- Purpose: keeps liquid ice cream mix moving over the cooled floor of a round hopper, without whipping it.
- Datum: the upright turning axis, at the hopper's floor.
- Carrier: a stainless tube, 22 mm outside, ending 3.5 mm above the floor.
- Speed 60 rpm; torque 1 N m, at most 2.
- Nearest obstacles: a feed tube whose face is 97 mm from the axis, and the bowl's wall at 99 mm, with an 18.5 mm radius at its foot.
- Mix depth: up to 126 mm.
- It is lifted out with its tube and washed by hand daily.
- Food contact, milk and sanitiser.
- 200 a year.

Mix would freeze first on the cooled floor, so the blade runs low: its underside is 4.5 mm above the floor, with the tube's end standing 1 mm below it for the weld.

It is one strip of 304, 2 mm thick, 32 mm wide and 160 mm long. Its corners sweep a radius of √(80² + 16²) = 82 mm, which leaves 15 mm to the feed tube. The flat bar slips through the mix edge on and draws in little air. Both ends are folded up to 25 mm, so they also stir the mix above the floor.

A 22.2 mm hole fits the tube. At 2 N m each tip sees about 12 N, which is little for this section. The blade is laser-cut, bent and tumbled, so no sharp edge meets the attendant's hand, and then welded to its tube all round, on the upper face as well as below: the hole leaves a gap of 0.1 mm round the tube, where milk would lodge out of reach of a brush.

The part in OpenSCAD (millimetres):

```openscad
// Agitator blade. The origin is on the turning axis at the blade's underside, 4.5 mm above the hopper's floor; z points up.

$fn = 96;

SLEEVE_D = 22;
BLADE_R = 80;
BLADE_H = 25;
BLADE_W = 32;
T = 2;        // sheet thickness
BEND_R = T;   // inside radius
eps = 0.01;

// The area inside a folded face: r is the face's bend radius.
module trough(r, top) {
    bend_x = BLADE_R - T - BEND_R;
    hull() {
        for (side = [-1, 1])
            translate([side * bend_x, T + BEND_R])
                circle(r);
        translate([-bend_x - r, T + BEND_R])
            square([2 * (bend_x + r), top - T - BEND_R]);
    }
}

// The section of folded sheet.
module strip() {
    difference() {
        trough(BEND_R + T, BLADE_H);
        trough(BEND_R, BLADE_H + eps);
    }
}

difference() {
    rotate([90, 0, 0])
        linear_extrude(BLADE_W, center = true)
            strip();
    translate([0, 0, -eps])
        cylinder(d = SLEEVE_D + 0.2, h = T + 2 * eps);
}
```
